An owner lifts a pool robot's full filter out by this cover, then opens it to tip out the leaves.

Datum: the top of the inner basket's rim, at its centre; x along the long side.

- The inner basket's opening is 232 x 110 mm. It stands in an outer basket whose rim is 253 x 131 mm, its underside 4 mm below the datum.
- The cover must lift both baskets. At each end 1.7 mm of the outer rim's underside is free; the wall behind it belongs to the robot. The robot's shell begins 3.5 mm outside the rim's ends.
- The robot's lid shuts 43 mm above the datum and should keep the filter from floating up.
- Load: two baskets and 1 kg of wet leaves, 20 N with the water that clings.
- Wet hands, no tools; air must escape when it is submerged.
- 30,000 a year.

Two spring catches do the lifting, so the plastic must flex at every emptying: PP, moulded in one piece with them.

The plate is 253 x 131 mm and 2.5 thick. A lip, 5 mm deep, drops into the inner basket with 0.6 to 0.8 mm of play a side and centres it. At each end a bar, 56 mm long between its fixed ends, springs outward. Its barb reaches 1.3 mm under the outer rim, within the 1.7 that is free, and a tab on top takes the finger. Bending it 1.3 mm strains the bar by 12 x 1.8 x 1.3 / 56² = 0.9 %, which PP stands for good.

An arched handle, 18 mm wide, has an opening about 106 x 31 mm for four fingers. Its top is 41.5 mm above the datum, just under the shut lid, so the filter can rise by only 1 to 2 mm.

Four 3 mm holes near the corners let the air out. The hollow under the handle, 107 x 13 x 4 mm, lies above them and would keep about 5.5 cm³ of air, so a fifth 3 mm hole goes through the middle of its 2.5 mm roof, into the handle's opening. The mould reaches the barbs through slots behind the catches.

The part in CadQuery (millimetres):

```python
"""Basket cover, in the robot's coordinates: the brief's datum is at (0, -55, 224), z up.

The fine basket is the outer one, the coarse basket the inner one.
"""

import math
import cadquery as cq

WALL = 2.5
DRAFT = 0.6
AIR_D = 3
BASKET_Y, COLLAR_Z, BASKET_WALL, BASKET_R, BASKET_NEST = -55, 220, 2, 14, 3.6
BASKET_HALF, BASKET_DEPTH = (118, 121.5), (48.5, 60.5)  # half sizes of the fine basket at its floor and its rim
FLANGE_W = 5
COVER_VENTS = [(s * 105, BASKET_Y + t * 42) for s in (1, -1) for t in (1, -1)]
CATCH_L, CATCH_W, CATCH_BARB, HANDLE_HALF, HANDLE_W, HANDLE_TOP = 56, 20, 1.3, 52, 18, 265.5

low = COLLAR_Z + 2 * BASKET_WALL
top = low + WALL


def lean(height, angle=DRAFT):
    return abs(height) * math.tan(math.radians(angle))


def across(points, x0, x1):
    """A side view, as points (y, z), drawn out from x0 to x1."""
    return cq.Workplane("YZ", origin=(x0, 0, 0)).polyline(points).close().extrude(x1 - x0)


def rim(out):
    """The outline of the basket's rim, larger by out."""
    w, h = BASKET_HALF[1] + out, BASKET_DEPTH[1] + out
    return cq.Sketch().rect(2 * w, 2 * h).vertices().fillet(BASKET_R + out)


def rim_block(out0, out1, z0, z1):
    """A block on the outline of the basket's rim, larger by out0 at z0 and by out1 at z1."""
    return (
        cq.Workplane("XY", origin=(0, BASKET_Y, z0))
        .placeSketch(rim(out0), rim(out1).moved(cq.Location((0, 0, z1 - z0))))
        .loft(ruled=True)
    )


def catch_places():
    """At both ends of the basket's rim, y outward from the edge of its flange."""
    return [
        cq.Location((0, BASKET_Y, 0))
        * cq.Location((0, 0, 0), (0, 0, 1), turn)
        * cq.Location((0, BASKET_HALF[1] + FLANGE_W, 0))
        for turn in (90, -90)
    ]


def catch():
    """A bar that is held at both ends and springs outward, with its barb and a tab for the finger."""
    half, foot = CATCH_L / 2, COLLAR_Z - 3
    bar = across([(0.3, top), (0.3, low), (0.4, foot), (2, foot), (2.1, low), (2.1, top)], -half - 6, half + 6)
    barb = across(
        [(1, COLLAR_Z - 0.1), (-CATCH_BARB, COLLAR_Z - 0.1), (-CATCH_BARB, COLLAR_Z - 0.6), (0.4, foot), (1, foot)],
        -CATCH_W / 2,
        CATCH_W / 2,
    )
    ties = (
        cq.Workplane("XY", origin=(0, -1, low))
        .pushPoints([(half + 3, 0), (-half - 3, 0)])
        .rect(6, 4)
        .extrude(WALL)
    )
    tab = cq.Workplane("XY", origin=(0, 1.2, top)).rect(CATCH_W, 1.8).extrude(5, taper=DRAFT)
    return bar.union(barb).union(ties).union(tab)


def arch(width, z0, z1, r, out=0):
    """A trapezoid with 78 degree sides and rounded top corners, larger by out."""
    half = width / 2 + out / math.tan(math.radians(39))
    z0, z1 = z0 - out, z1 + out
    tip = half - (z1 - z0) / math.tan(math.radians(78))
    return (
        cq.Sketch()
        .polygon([(-half, z0), (half, z0), (tip, z1), (-tip, z1), (-half, z0)])
        .vertices(">Y")
        .fillet(r + out)
    )


def finger_hole():
    """The opening in the cover's handle, which widens to the front and the rear."""
    size = (2 * HANDLE_HALF + 2.4, top + 4, HANDLE_TOP - 3.6, 8.4)
    front = (
        cq.Workplane("XZ", origin=(0, BASKET_Y, 0))
        .placeSketch(arch(*size), arch(*size, out=lean(HANDLE_W)).moved(cq.Location((0, 0, HANDLE_W))))
        .loft(ruled=True)
    )
    return front.mirror("XZ", (0, BASKET_Y, 0), union=True)


cover = cq.Workplane("XY", origin=(0, BASKET_Y, low)).placeSketch(rim(FLANGE_W)).extrude(WALL)

# lip inside the coarse basket
lip_out = -BASKET_NEST - BASKET_WALL - 0.5
lip_in = -BASKET_NEST - BASKET_WALL - 2.5
lip = rim_block(lip_out - lean(5, 4), lip_out, low - 5, low).cut(
    rim_block(lip_in, lip_in - lean(5, 1), low - 5, low)
)
cover = cover.union(lip)

slot = cq.Workplane("XY").box(CATCH_L, 3.2, WALL, centered=(True, False, False)).translate((0, -2.2, low))
for place in catch_places():
    cover = cover.cut(cq.Workplane(obj=slot.val().moved(place)))
    cover = cover.union(cq.Workplane(obj=catch().val().moved(place)))

# arched handle; the shut lid keeps it down
handle = (
    cq.Workplane("XZ", origin=(0, BASKET_Y, 0))
    .placeSketch(arch(2 * HANDLE_HALF + 12, top - 1, HANDLE_TOP, 12))
    .extrude(HANDLE_W, both=True)
    .intersect(
        cq.Workplane("XY", origin=(0, BASKET_Y, top - 1))
        .rect(140, HANDLE_W)
        .extrude(HANDLE_TOP - top + 1, taper=DRAFT)
    )
)
hollow = (
    cq.Workplane("XY", origin=(0, BASKET_Y, low))
    .rect(2 * HANDLE_HALF + 3, HANDLE_W - 2 * WALL)
    .extrude(WALL + 1.5, taper=DRAFT)
)
cover = cover.union(handle).cut(finger_hole()).cut(hollow)

# air holes, the last through the roof of the hollow under the handle
vents = (
    cq.Workplane("XY", origin=(0, 0, low))
    .pushPoints(COVER_VENTS + [(0, BASKET_Y)])
    .circle(AIR_D / 2)
    .extrude(WALL + 5)
)
result = cover.cut(vents)
```
